A delivery robot's load rack is bolted down through its lowest rails, 30 × 30 × 2 mm aluminium tubes that must not be crushed by an M10 × 40 cap screw tightened to 47 N m over a 20 × 2 mm washer. Each of the two rails stands on two steel mounts, each with a 28 mm head, a tapped hole and a 90° conical mouth, 18 mm wide at the rail's underside, which is to centre the rack. The rail may be drilled to suit, a plastic liner with a 22 mm hole over each screw lies flat on its top, and 800 such joints are made a year.

I let the screw clamp only the rail's floor. A sleeve of 6061-T6, 23.8 mm in diameter, drops in through the top wall. Its shoulder presses on the floor, and a 16.8 mm spigot passes through to a 45° nose that enters the mount's cone by 2 mm. There is 0.6 mm of play all round, so four of them find their cones together.

A 20.5 mm counterbore, 13 mm deep, takes washer and head: 2 + 10 mm, so the head stays 1 mm under the liner. The sleeve ends level with the rail's top, and the liner keeps it in.

At 47 N m the screw pulls about 47 / (0.2 × 0.01) = 23.5 kN. Between the shoulder, 23.8 mm across, and the mount's 18 mm mouth, 190 mm² of the rail's floor is clamped, which gives 123 MPa. Turning makes counterbore, shoulder and nose concentric.

CAD program (CadQuery, mm):

```python
"""Bolt sleeve. Dropped into the rail, and kept there by the liner. Its shoulder clamps the rail's floor to the mount, and its nose enters the cone. Z points up, and the rail's underside is at z = 3."""

import cadquery as cq

SKIN = 3  # height of the rail's underside above z = 0
TUBE = 30
TUBE_WALL = 2
LINER_Z = SKIN + TUBE
SLEEVE_D, SLEEVE_SPIGOT_D, SLEEVE_SEAT_Z, SLEEVE_BORE, SLEEVE_NOSE = 24, 17, 20, 20.5, 2
CLEARANCE = {3: 3.4, 4: 4.5, 5: 5.5, 6: 6.6, 8: 9, 10: 11}


def turned(profile):
    """A body of revolution about Z from its (radius, z) outline."""
    return cq.Workplane("XZ").polyline(profile).close().revolve(360, (0, 0, 0), (0, 1, 0))


spigot, outside, bore, floor = SLEEVE_SPIGOT_D / 2 - 0.1, SLEEVE_D / 2 - 0.1, CLEARANCE[10] / 2, SKIN + TUBE_WALL

result = turned([
    (bore, SKIN - SLEEVE_NOSE), (spigot - SLEEVE_NOSE, SKIN - SLEEVE_NOSE), (spigot, SKIN), (spigot, floor), (outside, floor), (outside, LINER_Z),
    (SLEEVE_BORE / 2, LINER_Z), (SLEEVE_BORE / 2, SLEEVE_SEAT_Z), (bore, SLEEVE_SEAT_Z)])
```
